This nut loads the main spring of a hand-set pressure regulator. A screw turns above the spring without moving along, and the nut must travel without turning.

- Screw: steel, M10×1.5 left-hand, greased.
- Spring below: 24.2 outside, 16.2 inside, pushing with up to 925 N. It must stay centred.
- Guide round it: a moulded hexagonal bore, 24.9 across flats at the bottom of the travel and 24.5 above the top.
- Datum: the spring's upper end at the lowest setting. The screw's collar is 2.5 above it. A stop on the screw, 13 across, is 24.25 below it.
- Travel needed between the two: 15.75.
- Up to 80 °C, set perhaps a few times a month, 8,000 a year.

The guide is hexagonal, so hexagon bar gives the outside shape for nothing: 24 mm across flats, free by at least 0.5 mm in the tapered bore. Brass runs well on a greased steel screw and turns easily.

The flange is only 2.5 mm thick, the room under the collar. The thread needs more length, so a spigot carries it down inside the spring. The spigot is 15.8 mm across, 0.2 mm a side inside the coils, and so centres the spring too. It is 8.5 mm long, because 24.25 less 15.75 of travel leaves exactly that before it meets the stop.

This gives 11 mm of thread, about seven turns. Spread over some 170 mm² of flank, 925 N is 5.4 MPa, which a greased brass thread carries easily. The spigot's end is chamfered to enter the spring.

CAD program (OpenSCAD, mm):

```openscad
// Travelling nut.

$fn = 96;

COLLAR_Z = 77.5;
NUT_Z = 73;
NUT_END = -8.5;

NUT_HEX = 24;
NUT_H = COLLAR_Z - 2 - NUT_Z;
eps = 0.01;
NUT_SPIGOT = [[7.5, NUT_END], [7.9, NUT_END + 0.6], [7.9, eps]];  // centres the spring

// A profile of (radius, height), closed along its axis and revolved.
module solid(profile) {
    rotate_extrude()
        polygon(concat(
            [[0, profile[0][1]]],
            profile,
            [[0, profile[len(profile) - 1][1]]]
        ));
}

module hexagon(flats, z0, z1) {
    translate([0, 0, z0])
        cylinder(r = flats / 2 / cos(30), h = z1 - z0, $fn = 6);
}

module nut() {
    difference() {
        union() {
            hexagon(NUT_HEX, 0, NUT_H);
            solid(NUT_SPIGOT);
        }
        translate([0, 0, NUT_END - 1])
            cylinder(r = 5, h = NUT_H - NUT_END + 2);
    }
}

nut();
```
